Top half of a toy quadcopter's body. It closes the lower half and holds four gear drives down. Datum: ground z = 0, centre of the body, nose toward -y; u runs out along each diagonal arm.

- Lower half: seam at z 70, pods out to u 127.
- Screws, 1.4 mm, from below: (±15.3, -42), (±30, 0), (±14, 47) and u 80.7, seats at z 64; two per arm at u 98, 7.6 to each side, clamping a drive's deck at z 66.
- Motor, each arm: 7 mm can at u 96.8, top at z 86 with the rear cap 0.4 inside its rim, to be held down and cooled; leads bend 3.4 above it.
- Bearing tube, each arm: 4.4 mm at u 111, top at z 84.6, to be steadied.
- Blades sweep 67.5 mm round u 111, above z 92.
- Guard: floor z 73.5, radius 12.6 about u 113.2, three 3 mm struts 55° apart about u 111, screw at u 124.
- Lift 0.53 N per rotor; 1 m drops.
- 100,000 a year.

The shell has to be light, tough and finished as it leaves the tool, so it is ABS, moulded with 0.9 mm walls. Everything opens along z, which saves slides: the sides have 1.5° of draft, and the six cooling slots in each motor tower run out through its top, so plain blades form them. 

The towers end at z 91, just under the blades. Inside each, a 1.5 mm pin reaches down to z 86 and stops the motor after 0.4 mm of climb; the pinion has 0.6 mm of face to spare, so the gears stay in full mesh. Next to the pin a collar with a 4.6 mm bore steadies the bearing tube, and a cone below the bore guides the tube in as the shell is lowered.

Eighteen 2.9 mm bosses take the screws. Those in the pods end at z 66 and press on the drives; the rest go down to z 64. Where grooves are sunk in the canopy, beads behind them keep about 0.75 mm of wall.

The part in CadQuery (millimetres):

```python
"""Upper shell."""

import math
import cadquery as cq

ROTOR_U = 111
ARM_ANGLES = (225, 315, 45, 135)  # front right, front left, rear left, rear right
WALL = 0.9
DRAFT = 1.5
PIN_DRAFT = 0.6  # bosses, ribs and cores
SEAM_Z = 70
OVERRUN = 4  # the skins are drawn this far past the seam, then parted there
WAIST = [(35.6, 0), (36.2, 8), (38, 16), (41.6, 24.4)]
ARM_FLANK = [(54, 10.7), (62, 9.7), (71, 9), (80, 8.6), (87.5, 8.9), (92.5, 9.7), (95.5, 10.8)]
ARM_FACE = [(56, 10.6), (62, 10.1), (71, 9.5), (80, 9), (87.5, 8.8), (92.5, 9.7), (95.5, 10.8)]
POD = [(98.5, 12.3), (102.5, 13.9), (108, 14.7), (113, 14.4), (118, 13), (122, 10.6), (125.5, 6.1), (127.2, 0)]
POD_BACK = [(92, 0), (92.8, 4), (95, 8.3)]
ARM_END = [(98.5, 11.8), (102.5, 11.8), (107.5, 9.4), (111, 5), (112, 0)]
ARM_ROOT = [(29.5, 45.5), (25.5, 44.9), (20, 45.3), (14, 45.8), (7, 45.2), (0, 44.8)]
NOSE = [(17.8, 48.5), (13.7, 53.1), (7.6, 57.1), (0, 58.7)]
TAIL = [(20.9, 49.3), (19.7, 53.3), (18.1, 55.8), (15.2, 56.7), (12.2, 55.4), (7, 53.1), (0, 52.2)]
CANOPY_SIDE = [(21.5, -42.2), (26.3, -29.5), (28.5, -14), (28.5, 0), (27.1, 16), (24.5, 32.5), (22.3, 43.8)]
EDGE_R = 2
RIDGE = [(0, 81.3), (30, 81.2), (42, 81), (59, 79.9), (73, 78.9), (90, 77.7), (101, 76), (130, 73)]  # u, z
ROOF_FALL = [(0, 0), (1, 0.1), (4, 1.1), (9, 3), (18, 5), (40, 7)]  # v, drop from the ridge
ROOF_CROWN = [(35, 0.6), (55, 1)]  # u, share of that drop
ROOF_GRID = [1, 2.5, 5, 8, 12, 17, 23, 30, 38, 47, 57, 68, 80, 90, 100, 115]
CANOPY = [(-60, 73.4, 22), (-52, 80.5, 23.5), (-40, 88, 31), (-28, 92.7, 36.5), (-10, 95.8, 34), (10, 95, 34.5), (33, 89.8, 36.5), (60, 80, 33)]  # y, crown z, radius
COCKPIT_LINE = [(23.8, 6), (22, -11), (19.4, -23.7), (15.3, -34.7), (8.8, -43.9), (0, -47.2)]
BROW_LINE = [(21.3, 2), (16.3, -4.7), (10, -10), (0, -13)]
GROOVE_W, GROOVE_DEPTH, GROOVE_LEAN = 0.6, 0.45, 10
DIMPLE_AT, DIMPLE_R, DIMPLE_DEPTH = (23.7, 5.6), 1.7, 0.4
NOSE_SLIT = [(18.5, -39.4), (13.7, -47.4), (9, -51.7)]
NOSE_SLIT_W = [(0, 0.4), (0.55, 1.3), (1, 2)]  # share of its length, width
FIN = [(4, 93.8, 4.2), (40, 95.7, 1.4), (49, 83, 1.4)]  # y, top z, half width there
FIN_LEAN = 20
GILLS = [((9.5, 30), (17.7, 32.6)), ((11, 17.3), (20, 19.9))]
GILL_W, GILL_DEPTH, GILL_MOUTH = 3.2, 1.5, (1, 2)
SCOOP = [(42.5, 1.5, 81.4, 5.7), (60.3, -1, 77.9, 3.9)]  # u, v, floor z, half width
SCOOP_CHANNEL_W, SCOOP_CHANNEL_DEPTH = 1.7, 0.7
VENT_U, VENT_V, VENT_PITCH, VENT_COUNT = 75.9, 4.3, 2.7, 4
VENT_L, VENT_W, VENT_ANGLE = 4.8, 1, 50
POD_TOP_Z = 77
SLEEVE_D, SLEEVE_Z = 12, 85
BRIDGE_W, BRIDGE_Z = 8.4, 84.2
TOWER_D, TOWER_Z = 13.2, 91
TOWER_SLOT_R, TOWER_SLOT_W, TOWER_SLOT_Z = 5.2, 2.2, 82
GUARD_SEAT_U, GUARD_SEAT_R, GUARD_SEAT_SET, GUARD_SEAT_Z = 116.5, 12.6, 2.2, 73.5
GUARD_NOTCH_W, GUARD_NOTCH_ANGLE, GUARD_BOSS_U = 3, 55, 124
PILOT_D = 1.1
BOSS_D = 2.9
PILOT_DEPTH = 4.8
POD_SCREW_U, POD_SCREW_V, ARM_SCREW_U = 98, 7.6, 80.7
NOSE_SCREW, WAIST_SCREW = (15.3, -42), (30, 0)
TAIL_SCREW = (14, 47)
BOSS_Z = 64
MODULE = 0.4
PINION_TEETH = 11
WHEEL_TEETH = 60
CENTRES = MODULE * (PINION_TEETH + WHEEL_TEETH) / 2
MOTOR_U = ROTOR_U - CENTRES
CORELESS_MOTOR_L = 20  # can length, without the front bearing's nose
DECK_Z = 65
DECK_T = 1
MOTOR_Z = DECK_Z + DECK_T
TUBE_D = 4.4
MOTOR_STOP_D, MOTOR_STOP_U = 1.5, MOTOR_U + 1.5
TUBE_COLLAR_D, TUBE_COLLAR_Z, TUBE_LEAD, TUBE_LEAD_ANGLE = 6.4, 82.4, 0.8, 25
MOULDED_PLAY = 0.2
BLADE_Z = 101.9


def tan(degrees):
    return math.tan(math.radians(degrees))


def xy(u, v):
    """A place on the rear left arm; v counts toward the waist."""
    return ((u + v) / math.sqrt(2), (u - v) / math.sqrt(2))


def pair(x, y):
    return [(x, y), (-x, y)]


def turn(angle):
    return cq.Location((0, 0, 0), (0, 0, 1), angle)


def on_arms(u, v=0, z=0):
    return [turn(angle) * cq.Location((u, v, z)) for angle in ARM_ANGLES]


def left(places):
    """Those on the +x half: each shell is modelled as that half, and mirrored."""
    return [place for place in places if place.toTuple()[0][0] > 0]


def on_left_arms(u, v=0, z=0):
    return left(on_arms(u, v, z))


def half_space(plane):
    """A large block on the side of the plane that its normal points to."""
    return cq.Workplane(plane).box(500, 500, 500, centered=(True, True, False)).val()


def less(body, tools):
    """The body without any of the tools."""
    return body.newObject([body.val().cut(*tools).clean()])


def plus(body, others):
    """The body joined with all the others."""
    return body.newObject([body.val().fuse(*others).clean()])


def smooth(rows, x, column=1):
    """The value at x on a fair curve through the rows."""
    xs, ys = [row[0] for row in rows], [row[column] for row in rows]
    rates = [(ys[k + 1] - ys[k]) / (xs[k + 1] - xs[k]) for k in range(len(xs) - 1)]
    slopes = [rates[0], *(2 * p * q / (p + q) if p * q > 0 else 0 for p, q in zip(rates, rates[1:])), rates[-1]]
    x = min(max(x, xs[0]), xs[-1])
    k = max(i for i in range(len(xs) - 1) if xs[i] <= x)
    h = xs[k + 1] - xs[k]
    t = (x - xs[k]) / h
    return (1 + 2 * t) * (1 - t) ** 2 * ys[k] + t * (1 - t) ** 2 * h * slopes[k] + t * t * (3 - 2 * t) * ys[k + 1] + t * t * (t - 1) * h * slopes[k + 1]


def post(d, z0, z1, draft=PIN_DRAFT):
    """A round boss or core pin, d across at z0, that narrows toward z1 (or widens, with a negative draft)."""
    plane = cq.Plane((0, 0, z0), (1, 0, 0), (0, 0, z1 - z0))
    high = abs(z1 - z0)
    body = cq.Solid.makeCone(d / 2, d / 2 - high * tan(draft), high) if draft else cq.Solid.makeCylinder(d / 2, high)
    return body.moved(cq.Location(plane))


def pad(length, width, radius, z0, z1, draft=PIN_DRAFT):
    """The same with a rectangular section and round corners."""
    less_there = abs(z1 - z0) * tan(draft)
    sections = []
    for z, inset in ((z0, 0), (z1, less_there)):
        section = cq.Workplane(origin=(0, 0, z)).rect(length - 2 * inset, width - 2 * inset).val()
        if radius:
            section = section.fillet2D(max(radius - inset, 0.2), section.Vertices())
        sections.append(section)
    return cq.Solid.makeLoft(sections, True)


def ring(points, inset, z):
    """A fair closed curve through the points (counter-clockwise), moved in by inset."""
    given = [cq.Vector(x, y, z) for x, y in points]
    count = len(given)
    ways = [((b - a) * (b - a).Length ** -2 + (c - b) * (c - b).Length ** -2).normalized() for a, b, c in zip(given[-1:] + given, given, given[1:] + given)]
    moved = [p + cq.Vector(-way.y, way.x, 0) * inset for p, way in zip(given, ways)]
    run = [0.0]
    for a, b in zip(given, given[1:] + given):
        run.append(run[-1] + (b - a).Length)
    whole = cq.Edge.makeSpline(moved, periodic=True, parameters=run)
    breaks = [*range(0, count, count // 2 if count < 60 else 7)]
    ends = [run[k] for k in breaks] + [run[-1]]
    return cq.Wire.assembleEdges([whole.trim(a, b) for a, b in zip(ends, ends[1:])])


def side_wall(points, inset, z):
    """The drafted body inside an outline, from just past the seam to z."""
    way = 1 if z > SEAM_Z else -1
    levels = (SEAM_Z - way * OVERRUN, z)
    return cq.Solid.makeLoft([ring(points, inset + way * (level - SEAM_Z) * tan(DRAFT), level) for level in levels], True)


def mirrored(half):
    """A closed outline from its +x half, which runs from front to rear."""
    return half + [(-x, y) for x, y in half[-2:0:-1]]


def frame_plan(pod, front, rear):
    quarter = WAIST + [xy(u, v) for u, v in ARM_FLANK + pod] + [xy(u, -v) for u, v in pod[-2::-1] + ARM_FACE[::-1]]
    return mirrored([(x, -y) for x, y in (quarter + front)[:0:-1]] + quarter + rear)


def relief(height, grid, depth):
    """The body that reaches depth up or down from a sculpted face."""
    steps = [-s for s in grid[::-1]] + [0] + grid
    face = cq.Face.makeSplineApprox([[cq.Vector(x, y, height(x, y)) for y in steps] for x in steps], tol=0.03, minDeg=3, maxDeg=3)
    return cq.Solid.extrudeLinear(face, cq.Vector(0, 0, depth))


def roof_z(a, b):
    """Top of the arms; a and b run along the two diagonals."""
    u = math.hypot(a, b)
    return smooth(RIDGE, u) - smooth(ROOF_CROWN, u) * smooth(ROOF_FALL, abs(a * b) / max(u, 1))


def canopy_z(x, y):
    radius = smooth(CANOPY, y, 2)
    return smooth(CANOPY, y) - radius + math.sqrt(radius**2 - x**2)


def dome(inset):
    """The canopy's crown: arcs, one behind another."""
    sections, foot = [], SEAM_Z - OVERRUN - 1
    for y in range(CANOPY[0][0], CANOPY[-1][0] + 1, 8):
        slope = smooth(CANOPY, y + 0.5) - smooth(CANOPY, y - 0.5)
        crown, radius = smooth(CANOPY, y) - inset * math.hypot(1, slope), smooth(CANOPY, y, 2) - inset
        sweep = math.acos((radius - crown + foot) / radius)
        points = [cq.Vector(radius * math.sin(sweep * k / 5), y, crown - radius + radius * math.cos(sweep * k / 5)) for k in range(5, -6, -1)]
        sections.append(cq.Wire.assembleEdges([cq.Edge.makeSpline(points, parameters=list(range(11))), cq.Edge.makeLine(points[-1], points[0])]))
    return cq.Solid.makeLoft(sections)


def fin(inset):
    sections, foot = [], RIDGE[2][1] - 2
    for k, (y, top, half) in enumerate(FIN):
        y, top, half = y - inset * 0.6 * k, top - inset, half - inset * 0.75
        flare = half + (top - foot) * tan(FIN_LEAN)
        points = [(flare, y, foot), (half, y, top), (-half, y, top), (-flare, y, foot)]
        sections.append(cq.Wire.makePolygon([cq.Vector(*p) for p in points], close=True))
    return cq.Solid.makeLoft(sections, True)


def gill(start, end, inset):
    """A louvre in the canopy that starts flush and deepens outward."""
    a = cq.Vector(*start, canopy_z(*start) - 1.15 * inset)
    b = cq.Vector(*end, canopy_z(*end) - GILL_DEPTH - 1.15 * inset)
    level = cq.Vector(b.x - a.x, b.y - a.y, 0)
    width = GILL_W + 2 * inset
    middle = cq.Vector((a.x + b.x) / 2, (a.y + b.y) / 2, 0) - level.normalized() * 1.5
    slot = pad(level.Length + width + 3, width, width / 2 - 0.05, b.z - 4, a.z + 4, -DRAFT).moved(cq.Location(cq.Plane(middle, level, (0, 0, 1))))
    fall = canopy_z(start[0], start[1] + 0.5) - canopy_z(start[0], start[1] - 0.5)
    return slot.intersect(half_space(cq.Plane(a, normal=(b - a).cross(cq.Vector(0, 1, fall)))))


def gill_mouth(start, end):
    """The opening at a gill's deep end."""
    way = (cq.Vector(*end, 0) - cq.Vector(*start, 0)).normalized()
    top = canopy_z(*end)
    mouth = pad(*GILL_MOUTH, GILL_MOUTH[0] / 2 - 0.02, top - GILL_DEPTH - 4, top, 0)
    return mouth.moved(cq.Location(cq.Plane(cq.Vector(*end, 0) + way * 0.7, way, (0, 0, 1))))


def scoop(inset):
    """The ramped mock intake on the root of each arm, drawn on the rear left one: a closed floor with a channel at each side."""
    def ramp(side, width, depth):
        sections = []
        for k, (u, v, z, half) in enumerate(SCOOP):
            u, z, half = u + inset * k, z - depth * k - inset, half + inset
            v, half = (v + side * (half - width / 2), width / 2 + 0.1) if side else (v, half)
            points = [cq.Vector(*xy(u + 0.3 * k * up, v + s * (half + 0.3 * up)), z + 4 * up) for s, up in ((-1, 0), (1, 0), (1, 1), (-1, 1))]
            sections.append(cq.Wire.makePolygon(points, close=True))
        return cq.Solid.makeLoft(sections, True)

    if inset:
        return ramp(0, 0, SCOOP_CHANNEL_DEPTH)
    return ramp(0, 0, 0).fuse(*(ramp(side, SCOOP_CHANNEL_W, SCOOP_CHANNEL_DEPTH) for side in (-1, 1)))


def guard_seat(inset):
    """The recess on a pod, about the rotor, that takes a clip-on guard and its three struts."""
    seat = cq.Workplane(obj=post(2 * GUARD_SEAT_R + 12 * inset, GUARD_SEAT_Z - inset, POD_TOP_Z + 1, -DRAFT).moved(cq.Location((GUARD_SEAT_SET, 0, 0))))
    if not inset:
        notch = pad(5, GUARD_NOTCH_W, 0, GUARD_SEAT_Z + 0.4, POD_TOP_Z + 1, -DRAFT).moved(cq.Location((GUARD_SEAT_R + GUARD_SEAT_SET, 0, 0)))
        seat = plus(seat, [notch.moved(turn(angle)) for angle in (-GUARD_NOTCH_ANGLE, 0, GUARD_NOTCH_ANGLE)])
        seat = seat.cut(post(BOSS_D + 0.6, GUARD_SEAT_Z - 1, POD_TOP_Z - 0.8).moved(cq.Location((GUARD_BOSS_U - ROTOR_U, 0, 0))))
    return seat.intersect(half_space(cq.Plane((GUARD_SEAT_U - ROTOR_U - inset, 0, GUARD_SEAT_Z), normal=(1, 0, tan(DRAFT)))))


def pod_head(inset):
    """A pod's top half on an arm along +x: gear housing, shaft sleeve and motor tower."""
    half = POD_BACK + POD
    head = cq.Workplane(obj=side_wall([(u, -v) for u, v in half] + half[-2:0:-1], inset, POD_TOP_Z - inset))
    if not inset:
        head = head.edges(">Z").fillet(WALL - 0.1)
    head = (
        head.cut(guard_seat(inset).translate((ROTOR_U, 0, 0)))
        .union(post(SLEEVE_D - 2 * inset, SLEEVE_Z - inset, SEAM_Z + 1, -DRAFT).moved(cq.Location((ROTOR_U, 0, 0))))
        .union(pad(ROTOR_U - MOTOR_U, BRIDGE_W - 2 * inset, 0, BRIDGE_Z - inset, SEAM_Z + 1, -DRAFT).moved(cq.Location(((ROTOR_U + MOTOR_U) / 2, 0, 0))))
        .union(post(TOWER_D - 2 * inset, TOWER_Z - inset, SEAM_Z + 1, -DRAFT).moved(cq.Location((MOTOR_U, 0, 0))))
    )
    if not inset:
        head = head.edges(">Z").fillet(WALL / 2)
    return head


def upper_skin(inset):
    """Half the upper shell as a solid body, inset from its outside."""
    arm = (
        cq.Workplane(obj=side_wall(frame_plan(ARM_END, ARM_ROOT, ARM_ROOT), inset, TOWER_Z))
        .intersect(relief(lambda a, b: roof_z(a, b) - 1.04 * inset, ROOF_GRID, -30).moved(turn(45)))
        .edges()
        .filter(lambda e: min(v.Z for v in e.Vertices()) > SEAM_Z)
        .fillet(EDGE_R - inset)
        .intersect(cq.Workplane().box(ROTOR_U, ROTOR_U, BLADE_Z, centered=False))
        .cut(scoop(inset))
        .union(pod_head(inset).rotate((0, 0, 0), (0, 0, 1), 45))
    )
    skin = (
        cq.Workplane(obj=side_wall(mirrored([(x, -y) for x, y in NOSE[::-1]] + CANOPY_SIDE + TAIL), inset, BLADE_Z))
        .intersect(dome(inset))
        .union(fin(inset))
        .intersect(half_space(cq.Plane.named("YZ")))
    )
    skin = less(skin, [gill(start, end, inset) for start, end in GILLS])
    return plus(skin, [arm.val(), arm.mirror("XZ").val()])


def groove(points, widths, inset):
    """A trough that follows the canopy along a fair line; its downhill wall stands square to the surface. widths: (share of the length, width of the floor)."""
    line, count, sections = cq.Edge.makeSpline([cq.Vector(x, y, 0) for x, y in points]), 2 * len(points) + 3, []
    for t in (k / (count - 1) for k in range(count)):
        at, across = line.positionAt(t), line.tangentAt(t).cross(cq.Vector(0, 0, 1))
        rise = cq.Vector(canopy_z(at.x + 0.5, at.y) - canopy_z(at.x - 0.5, at.y), canopy_z(at.x, at.y + 0.5) - canopy_z(at.x, at.y - 0.5), 0)
        floor, lips = [], []
        for side in (-1, 1):
            edge = at + across * (side * (smooth(widths, t) / 2 + inset))
            floor.append(cq.Vector(edge.x, edge.y, canopy_z(edge.x, edge.y) - (GROOVE_DEPTH + inset) * math.hypot(1, rise.Length)))
            lips.append(floor[-1] + (across * (side * (max(-side * rise.dot(across), 0) + tan(GROOVE_LEAN))) + cq.Vector(0, 0, 1)) * 1.5)
        sections.append(cq.Wire.makePolygon(floor + lips[::-1], close=True))
    return cq.Solid.makeLoft(sections)


def canopy_grooves(inset):
    """Cockpit outline with the dimple at its end, brow line and the slit on the nose; with an inset, the beads inside that back them."""
    x, y = DIMPLE_AT
    out = cq.Vector(canopy_z(x - 0.5, y) - canopy_z(x + 0.5, y), canopy_z(x, y - 0.5) - canopy_z(x, y + 0.5), 1).normalized()
    centre = cq.Vector(x, y, canopy_z(x, y)) + out * (DIMPLE_R - DIMPLE_DEPTH)
    ball = cq.Solid.makeSphere(DIMPLE_R + inset, cq.Vector(0, 0, 0), cq.Vector(0, 0, 1), -90, 90, 360)
    dimple = ball.moved(cq.Location(centre) * cq.Location((0, 0, 0), (0, 1, 0), -45))
    lines = [groove(half + [(-x, y) for x, y in half[-2::-1]], [(0, GROOVE_W), (1, GROOVE_W)], inset) for half in (COCKPIT_LINE, BROW_LINE)]
    return lines + [groove(NOSE_SLIT, NOSE_SLIT_W, inset), dimple]


def tower_slots():
    """Six cooling slots in each tower; the two over the bridge are shorter."""
    slots = []
    for angle in range(30, 360, 60):
        foot = SLEEVE_Z + 0.5 if angle in (30, 330) else TOWER_SLOT_Z
        length = TOWER_D / 2 - TOWER_SLOT_R + TOWER_SLOT_W + 1
        slot = pad(length, TOWER_SLOT_W, TOWER_SLOT_W / 2 - 0.05, foot, TOWER_Z + 1, -PIN_DRAFT)
        out = cq.Location((TOWER_SLOT_R + (length - TOWER_SLOT_W) / 2, 0, 0))
        slots += [slot.moved(place * turn(angle) * out) for place in on_left_arms(MOTOR_U)]
    return slots


POD_SCREWS = [place for side in (-1, 1) for place in on_arms(POD_SCREW_U, side * POD_SCREW_V)]
BODY_SCREWS = on_arms(ARM_SCREW_U) + [cq.Location((x, y, 0)) for at in (NOSE_SCREW, WAIST_SCREW, TAIL_SCREW) for x, y in pair(*at)]


def both_halves(half):
    return half.union(half.mirror("YZ"), glue=True)


def pilot(z, way):
    """The cored hole in which a screw forms its thread, from z up (1) or down (-1)."""
    return post(PILOT_D + 0.05, z, z + way * PILOT_DEPTH)


def upper_half():
    room = less(upper_skin(WALL), canopy_grooves(WALL - 0.15))
    boss = post(BOSS_D + 0.03, SEAM_Z, TOWER_Z, -PIN_DRAFT)
    room = less(room, [boss.moved(place) for place in left(POD_SCREWS + BODY_SCREWS)])
    # A pin in each tower keeps the motor down in mesh; a collar in each sleeve steadies the bearing tube
    stop = post(MOTOR_STOP_D, MOTOR_Z + CORELESS_MOTOR_L, TOWER_Z, -PIN_DRAFT)
    room = less(room, [stop.moved(place) for place in on_left_arms(MOTOR_STOP_U)])
    collar = post(TUBE_COLLAR_D, TUBE_COLLAR_Z, SLEEVE_Z, -DRAFT)
    room = less(room, [collar.moved(place) for place in on_left_arms(ROTOR_U)])

    shell = upper_skin(0).intersect(half_space(cq.Plane((0, 0, SEAM_Z)))).cut(room)
    # The bosses reach down past the seam: those of the pods press on the drives' decks
    for places, foot in ((POD_SCREWS, MOTOR_Z), (BODY_SCREWS, BOSS_Z)):
        shell = plus(shell, [post(BOSS_D + 0.03, SEAM_Z, foot).moved(place) for place in left(places)])
    cuts = canopy_grooves(0) + tower_slots() + [gill_mouth(start, end) for start, end in GILLS]
    cuts += [pilot(foot, 1).moved(place) for places, foot in ((POD_SCREWS, MOTOR_Z), (BODY_SCREWS, BOSS_Z)) for place in left(places)]
    bore = TUBE_D + MOULDED_PLAY
    tube_hole = post(bore, TUBE_COLLAR_Z + TUBE_LEAD, SLEEVE_Z + 1, 0).fuse(post(bore, TUBE_COLLAR_Z + TUBE_LEAD, TUBE_COLLAR_Z - 0.1, -TUBE_LEAD_ANGLE))
    cuts += [tube_hole.moved(place) for place in on_left_arms(ROTOR_U)]
    cuts += [post(PILOT_D, GUARD_SEAT_Z - 2, POD_TOP_Z, 0).moved(place) for place in on_left_arms(GUARD_BOSS_U)]
    vent = pad(VENT_L, VENT_W, VENT_W / 2 - 0.02, POD_TOP_Z - 3, RIDGE[2][1], 0)
    for side in (-1, 1):
        for k in range(VENT_COUNT):
            cuts += [vent.moved(place * turn(side * VENT_ANGLE)) for place in on_left_arms(VENT_U + k * VENT_PITCH, side * VENT_V)]
    return less(shell, cuts)


result = both_halves(upper_half())
```
